Two of these lock a sliding battery plate under a drone. They hang from a sprung rocker. Datum: the rocker's pivot axis, y forward, z up.

- The rocker's underside is at z = -8. At y = 33 it has a 3.2 mm hole with an M3 nut held above.
- Below, the belly plate ends at z = -11.5 and has an 11 mm hole at y = 33.5.
- The battery plate's top is at z = -11.7. It is 5 mm thick, with an 8.5 mm hole at y = 33.
- The part must take up all play in that hole. An aft pull of 14 N on each must not lift it; the springs hold each down with 84 N mm about the pivot.
- When the battery goes in, the plate slides under the tip and lifts it.
- Outdoor use; 400 a year.

A cone wedges in the hole and takes up play in every direction. Its angle decides whether a pull can open the latch. At 19°, the force from the hole's front edge passes only 1.1 mm above the pivot. 15 N along that line lifts with 16 N mm, against 84 N mm from the springs.

The cone measures 8.5 mm at the plate's top face and 6.8 mm at the tip, 2.5 mm lower. Above, it grows to a 9 mm body, which passes the 11 mm hole in the belly. The total length of 6.2 mm spans the gap from rocker to plate plus this bite.

An M3 cap screw goes up through the middle. Its 3 mm head lies in a counterbore 3.3 mm deep, so the plate slides on the tip and not on the screw. The catch is round throughout, so it is turned, in anodised 7075-T6.

The model, in build123d:

```python
"""Catch. Hangs from the rocker's pad; the ramp of the battery plate passes under its tip and lifts it.
Drawn upside down about its own axis: z = 0 is the face against the rocker, and z runs down to the tip."""

import math
from build123d import *

M3_CLEAR = 3.2
BOTTOM_T = 3
SLIDE_PLAY = 0.2
PAD_GAP = 0.5  # under the rocker's pad with a plate latched, so that the springs seat the catches in it
CATCH_D, CATCH_BORE = 9, 5.7
CATCH_SEAT, CATCH_TAPER, CATCH_BITE, CATCH_SINK = 8.5, 19, 2.5, 3.3
CATCH_H = PAD_GAP + BOTTOM_T + SLIDE_PLAY + CATCH_BITE
CATCH_TIP_D = CATCH_SEAT - 2 * CATCH_BITE * math.tan(math.radians(CATCH_TAPER))
CATCH_CONE = (CATCH_D - CATCH_TIP_D) / 2 / math.tan(math.radians(CATCH_TAPER))
profile = [(M3_CLEAR / 2, 0), (CATCH_D / 2, 0), (CATCH_D / 2, CATCH_H - CATCH_CONE), (CATCH_TIP_D / 2, CATCH_H),
                   (CATCH_BORE / 2, CATCH_H), (CATCH_BORE / 2, CATCH_H - CATCH_SINK), (M3_CLEAR / 2, CATCH_H - CATCH_SINK)]

with BuildPart() as piece:
    with BuildSketch(Plane.XZ):
        Polygon(*profile, align=None)
    revolve(axis=Axis.Z)

result = piece.part
```
